This panel stands between the two rear doors of an electrical compartment and serves both as their jamb. It fills 220 mm between the door openings and 585 mm between a lower and an upper 60 mm square tube with 6 mm corner radii. Each door's lock tongue turns in 60.5 mm behind the tubes' outer face and must catch behind the jamb. The panel also carries a 120 mm filter fan (screws on a 105 mm square), a mains isolator (19 mm neck, screws on a 48 mm square) and an M20 cable gland, and it lets cooling air through. Indoor use, 20 a year.

One folded sheet does both jobs: a 220 mm face with a flange down each side. The face sits 6 mm in, where the tubes' flats begin. The flanges reach 54 mm further back, to 60 mm, so a tongue at 60.5 closes just behind their edges. DC01 of 1.5 mm folds cleanly and can be welded to the tubes.

The fan sits near the top, where warm air gathers, behind nine 90 x 6 slots. Nine longer slots, 150 x 6, lie at the bottom. They open about 8,000 mm² against 4,800 at the fan, so they do not throttle it. Isolator and gland lie between, one above the other, which keeps the mains lead short. Cut edges are broken 0.3 mm for the hands that wire it.

The model, in build123d:

```python
"""Rear panel. Its two flanges are the rear doors' jambs.

The origin is in the middle of the panel's outer face, 6 behind the tubes' outer face; y points up and z outward.
"""

import math
from typing import NamedTuple
from build123d import *

PITCH = {3: 0.5, 4: 0.7, 5: 0.8, 6: 1.0, 8: 1.25, 10: 1.5, 12: 1.75, 16: 2.0}
CLEARANCE = {3: 3.4, 4: 4.5, 5: 5.5, 6: 6.6, 8: 9.0, 10: 11.0}
COUNTERBORE = {3: 6.5, 4: 8.25, 5: 9.5, 6: 11.0, 8: 14.5, 10: 17.5}
WAYS = {"+X": (1, 0, 0), "-X": (-1, 0, 0), "+Y": (0, 1, 0), "-Y": (0, -1, 0), "+Z": (0, 0, 1), "-Z": (0, 0, -1)}
EDGE_BREAK = 0.3  # on the cut edges that a hand meets


class Bolts(NamedTuple):
    """A group of screws. Each seat lies on the tapped face, with its z toward the head; grip is what the screw clamps."""

    seats: list
    d: float
    length: float
    grip: float
    head: str = "Screw"

    def at(self, *places):
        return self._replace(seats=[place * seat for place in places for seat in self.seats])

    def within(self, place):
        return self.at(place.inverse())

    @property
    def name(self):
        return f"{self.head} M{self.d}x{self.length}"

    @property
    def depth(self):
        return math.ceil(self.length - self.grip + 1.5 * PITCH[self.d])


def seats(way, level, points):
    """Places on the face at that level; a point is the two other coordinates, in the order x, y, z."""
    k = "XYZ".index(way[1])
    return [Plane(origin=(*p[:k], level, *p[k:]), z_dir=WAYS[way]).location for p in points]


def button(d, length, grip, way, level, points):
    return Bolts(seats(way, level, points), d, length, grip, "Button screw")


def grid(us, vs):
    return [(u, v) for u in us for v in vs]


def both(half, middle=0):
    return (middle - half, middle + half)


LENGTH, DEPTH = 1650, 1300
TUBE = 60
INSIDE_X, INSIDE_Y = LENGTH / 2 - TUBE, DEPTH / 2 - TUBE
FRAME_BOTTOM, FRAME_TOP = 145, 850
SILL, LINTEL = FRAME_BOTTOM + TUBE, FRAME_TOP - TUBE
SIDE_POST_Y = -95
WIDE_OPENING = INSIDE_Y - SIDE_POST_Y - TUBE / 2
SKIN, SKIN_INSET = 1.5, 6
DOOR_HALF = (LINTEL - SILL) / 2
REAR_PANEL_W = 2 * (INSIDE_X - WIDE_OPENING)
FAN_Y, FAN_SIZE, ISOLATOR_Y, GLAND_Y, VENT_ROWS, VENT = 185, 120, 30, -70, range(-250, -129, 15), (150, 6)
FAN_BOLTS = button(4, 10, SKIN, "+Z", -SKIN, grid(both(52.5), both(52.5, FAN_Y)))
ISOLATOR_BOLTS = button(4, 10, SKIN, "+Z", -SKIN, grid(both(24), both(24, ISOLATOR_Y)))


def rounds(places, d, span, mode=Mode.ADD):
    """A cylinder at each place, over that span of its z."""
    with Locations(*[place * Pos(0, 0, min(span)) for place in places]):
        Cylinder(d / 2, abs(span[1] - span[0]), align=(Align.CENTER, Align.CENTER, Align.MIN), mode=mode)


def holes(places, d, span):
    rounds(places, d, span, Mode.SUBTRACT)


def clearance(bolts, through=0):
    """Clearance holes; where the stack is thicker than the grip, with counterbores."""
    holes(bolts.seats, CLEARANCE[bolts.d], (0, bolts.grip))
    if through > bolts.grip:
        holes(bolts.seats, COUNTERBORE[bolts.d], (bolts.grip, through))


def folded(path, t, axis, span):
    """A strip of sheet along a path of its middle line, bent with an inside radius of one thickness."""
    lefts = [Vector(a[1] - b[1], b[0] - a[0]).normalized() for a, b in zip(path, path[1:])]
    mitres = [(p + q) / (1 + p.dot(q)) * (t / 2) for p, q in zip([lefts[0], *lefts], [*lefts, lefts[-1]])]
    plane = {"X": Plane.YZ.offset(span[0]), "Y": Plane.XZ.offset(-span[1]), "Z": Plane.XY.offset(span[0])}[axis]
    with BuildSketch(plane) as sketch:
        Polygon(*[Vector(p) - m for p, m in zip(path, mitres)], *[Vector(p) + m for p, m in zip(path, mitres)][::-1], align=None)
        for p, m, before, after in zip(path[1:], mitres[1:], lefts, lefts[1:]):
            side = math.copysign(1, before.cross(after).Z)
            fillet(sketch.vertices().sort_by_distance(Vector(p) + m * side)[0], t)
            fillet(sketch.vertices().sort_by_distance(Vector(p) - m * side)[0], 2 * t)
    extrude(sketch.sketch, span[1] - span[0], dir=plane.z_dir)


def cut_edges(sheet, t):
    """Where the outline and the windows of a sheet meet its two sides."""
    sides = {}
    for face in sheet.faces():
        for edge in face.edges():
            sides.setdefault(edge, []).append(face.normal_at(edge @ 0.5))
    return [edge for edge, normals in sides.items() if normals[0].dot(normals[-1]) < 0.5 and not edge.is_closed and abs(edge.length - t) > 0.01]


brushed = True

(left, right), deep = both((REAR_PANEL_W - SKIN) / 2), SKIN_INSET - TUBE
with BuildPart() as part:
    folded([(left, deep), (left, -SKIN / 2), (right, -SKIN / 2), (right, deep)], SKIN, "Y", both(DOOR_HALF))
    with BuildSketch():
        with Locations(*grid([0], VENT_ROWS)):
            SlotOverall(*VENT)
        with Locations(*grid([0], range(FAN_Y - 40, FAN_Y + 41, 10))):
            SlotOverall(FAN_SIZE - 30, VENT[1])
        with Locations((0, ISOLATOR_Y), (0, GLAND_Y)):
            Circle(20.5 / 2)
    extrude(amount=-SKIN, mode=Mode.SUBTRACT)
    clearance(FAN_BOLTS)
    clearance(ISOLATOR_BOLTS)
    if brushed:
        chamfer(cut_edges(part.part, SKIN), EDGE_BREAK)

result = part.part
```
